Design the barrel of a servo motor. It holds the wound stator, takes its torque and leads its heat away. Measure from the barrel's front face.

The stator ring is steel, 80.10 to 80.12 mm across, and lies from 5.5 to 73.5. It must stay put under 16 N m with the barrel at 110 C and the iron at 120 C, and survive -20 C. A keyway 3.2 mm wide runs along its top, with its floor 38.3 mm from the axis.

End castings meet the barrel at 0 and at 79. Their pilots are 5 mm long, 79 js6 in front and 80 js6 behind, each with an O-ring. They must enter by hand once the stator is in. Four M4 tie screws run through at (±37.6, ±22.5).

The outside stays within 89 mm square and leaves the corners free for the flange bolts. Yearly need: 10,000.

The section is the same from end to end, so I extrude it in 6063-T6, saw it to 79 mm and machine only bores, faces and one pin hole. Eight lobes hold 4.8 mm channels, four of which take the tie screws, and the corners stay open for the flange bolts.

The stator is shrunk into an 80 M7 seat, 0.10 to 0.15 mm tight. At 180 C the bore grows by 80 × 23e-6 × 160 = 0.29 mm, so the ring drops in. A hole at 68 takes a 3 mm pin that guides its keyway, and a shoulder at 5.5 stops it. Hot, about 0.03 mm of grip remains.

A stretch of 0.15 in 80 mm puts about 130 MPa into the wall, and the cold adds about 30. The webs beside the channels are 1.4 mm thick and will yield locally once.

The shrink fit also opens the end bores a little. That gives full-size pilots their play, so I make both bores M7 and add no clearance.

The part in CadQuery (millimetres):

```python
"""Stator housing, drawn from its front face, with z along the axis and y up. The four stations ending in _AT count from the motor's flange face, 45 mm further forward."""

import math
import cadquery as cq

HOUSING_AT = 45
REAR_AT = 124
STACK_AT = 50.5
BODY, BODY_W, SIDE_CROWN_R = 87, 85, 90
LOBE_X, LOBE_Y, LOBE_R = 37, 22, 5.5
TIE_X, TIE_Y = 37.6, 22.5
FLUTES, FLUTE_R = (17.5, 20.3), 0.6
CORNERS = ((1, 1), (-1, 1), (-1, -1), (1, -1))
TIE_SCREWS = [(i * TIE_X, j * TIE_Y) for i, j in CORNERS]
SPARE_VOIDS = [(i * TIE_Y, j * TIE_X) for i, j in CORNERS]
PILOT_D = 80
SHIELD_PILOT_D = 79
HOUSING_L = REAR_AT - HOUSING_AT
TIE_VOID, BORE_LEAD_IN = 4.8, (0.45, 1.2)
PIN_AT = 113
PIN_HOLE = 2.98


def polar(radius, angle):
    return radius * math.cos(math.radians(angle)), radius * math.sin(math.radians(angle))


def lobed_section():
    """The barrel's outline."""
    half, shelf = BODY / 2, LOBE_Y + LOBE_R
    crown_x = BODY_W / 2 - SIDE_CROWN_R
    to_lobe = math.hypot(LOBE_X - crown_x, LOBE_Y)
    opening = math.acos((SIDE_CROWN_R ** 2 + to_lobe ** 2 - LOBE_R ** 2) / (2 * SIDE_CROWN_R * to_lobe))
    x, y = polar(SIDE_CROWN_R, math.degrees(math.atan2(LOBE_Y, LOBE_X - crown_x) - opening))
    crease_x, crease_y = crown_x + x, y
    shelf_end = math.sqrt(half ** 2 - shelf ** 2)
    channel_mid = polar(half, 45)[0]
    bend = polar(LOBE_R, 45)[0]
    bend_x, bend_y = LOBE_Y + bend, half - LOBE_R + bend

    outline = cq.Workplane("XY").moveTo(crease_x, -crease_y)
    for k in (1, -1):
        outline = (
            outline
            # side crown and the lobe above it
            .threePointArc((k * BODY_W / 2, 0), (k * crease_x, k * crease_y))
            .threePointArc((k * (LOBE_X + LOBE_R), k * LOBE_Y), (k * LOBE_X, k * shelf))
            .lineTo(k * shelf_end, k * shelf)
            .threePointArc((k * channel_mid, k * channel_mid), (k * shelf, k * shelf_end))
            # flat pad with rounded corners
            .lineTo(k * shelf, k * (half - LOBE_R))
            .threePointArc((k * bend_x, k * bend_y), (k * LOBE_Y, k * half))
            .lineTo(-k * LOBE_Y, k * half)
            .threePointArc((-k * bend_x, k * bend_y), (-k * shelf, k * (half - LOBE_R)))
            .lineTo(-k * shelf, k * shelf_end)
            # down to the opposite lobe
            .threePointArc((-k * channel_mid, k * channel_mid), (-k * shelf_end, k * shelf))
            .lineTo(-k * LOBE_X, k * shelf)
            .threePointArc((-k * (LOBE_X + LOBE_R), k * LOBE_Y), (-k * crease_x, k * crease_y))
        )
    return outline.close()


front, seat, shoulder, (wide, deep) = SHIELD_PILOT_D / 2, PILOT_D / 2, STACK_AT - HOUSING_AT, BORE_LEAD_IN

flutes = (
    cq.Workplane("XY")
    .pushPoints([(i * x, j * (BODY / 2 + FLUTE_R / 3)) for x in FLUTES for i, j in CORNERS])
    .circle(FLUTE_R)
    .extrude(HOUSING_L)
)
bore = (
    cq.Workplane("XZ")
    .polyline([(0, 0), (front + wide, 0), (front, deep), (front, shoulder), (seat, shoulder), (seat, HOUSING_L - deep),
               (seat + wide, HOUSING_L), (0, HOUSING_L)])
    .close()
    .revolve(360, (0, 0), (0, 1))
)
voids = cq.Workplane("XY").pushPoints(TIE_SCREWS + SPARE_VOIDS).circle(TIE_VOID / 2).extrude(HOUSING_L)
pin_hole = cq.Workplane("ZX").center(PIN_AT - HOUSING_AT, 0).circle(PIN_HOLE / 2).extrude(BODY)

housing = lobed_section().extrude(HOUSING_L).cut(flutes).cut(bore).cut(voids).cut(pin_hole)

result = housing
```
